A thin steel tube runs through each hollow joint drive and turns with the joint. Its rear end needs guiding, and the wires that leave it need a place for their rubber grip. One small part should do both.

It sits in a 9 mm hole in the driver board, which is 1.6 thick and stands still. Measure from the board's inner face, outward through the board. The tube is 7 mm outside and 6.5 inside, and ends at 0.9. It turns at no more than 12 rad/s and carries a magnet for the angle sensor, so it must stay central. The magnet begins 0.5 inside the board's inner face, and the part must not touch it. The load is only the tube's own end and some pull from the wires.

The grip has a sleeve of 5.96 mm, which reaches into the tube, and a flange of 7.46 by 0.7. It goes in from outside, and must not touch the tube.

There is no oil, and no service for the robot's life. We use 63,000 a year.

A steel tube that turns slowly and dry, under almost no load, runs well in plain nylon. I leave out glass fibre, which would scratch the tube. At 63,000 a year the part is moulded.

The body is bonded in the board's hole. A flange 10.2 mm across and 0.6 thick stops it on the board's outer face. The bearing bore is 7.2 mm, so the tube has 0.1 mm all round: enough to turn freely, and little enough to keep its magnet central.

The bore ends at 1.1, which is 0.2 beyond the tube's end. There a lip, 0.4 thick and with a 6 mm hole, separates the turning tube from the still grip. The grip's sleeve passes through the lip, and its flange lies in a recess of 7.5 by 0.7 mm on the outer side, flush with the bush.

At the inner end the bore opens out slightly, so that the bush slips over the tube.

The part in CadQuery (millimetres):

```python
"""Tube bush."""

import cadquery as cq

BOARD = 1.6
TUBE_OD = 7
TUBE_BORE = 6.5
BOND = 0.04
GRIP_SEAT = 1.5
GRIP_FLANGE = (7.5, 0.7)

BOARD_HOLE = 9


def tube_bush():
    """Stands still in the board, whose inner face is z = 0, with outward along -z: the cable tube's rear bearing, and the seat of the lead's grip."""
    seat, bearing, throat = (BOARD_HOLE - BOND) / 2, TUBE_OD / 2 + 0.1, TUBE_BORE / 2 - 0.25
    rim, mouth = GRIP_FLANGE[0] / 2, -GRIP_SEAT - GRIP_FLANGE[1]
    section = [(bearing + 0.2, 0.2), (seat, 0.2), (seat, -BOARD), (seat + 0.6, -BOARD), (seat + 0.6, mouth), (rim, mouth), (rim, -GRIP_SEAT), (throat, -GRIP_SEAT),
               (throat, -1.1), (bearing, -1.1), (bearing, 0)]
    return cq.Workplane("XZ").polyline(section).close().revolve(360, (0, 0, 0), (0, 1, 0))


result = tube_bush()
```
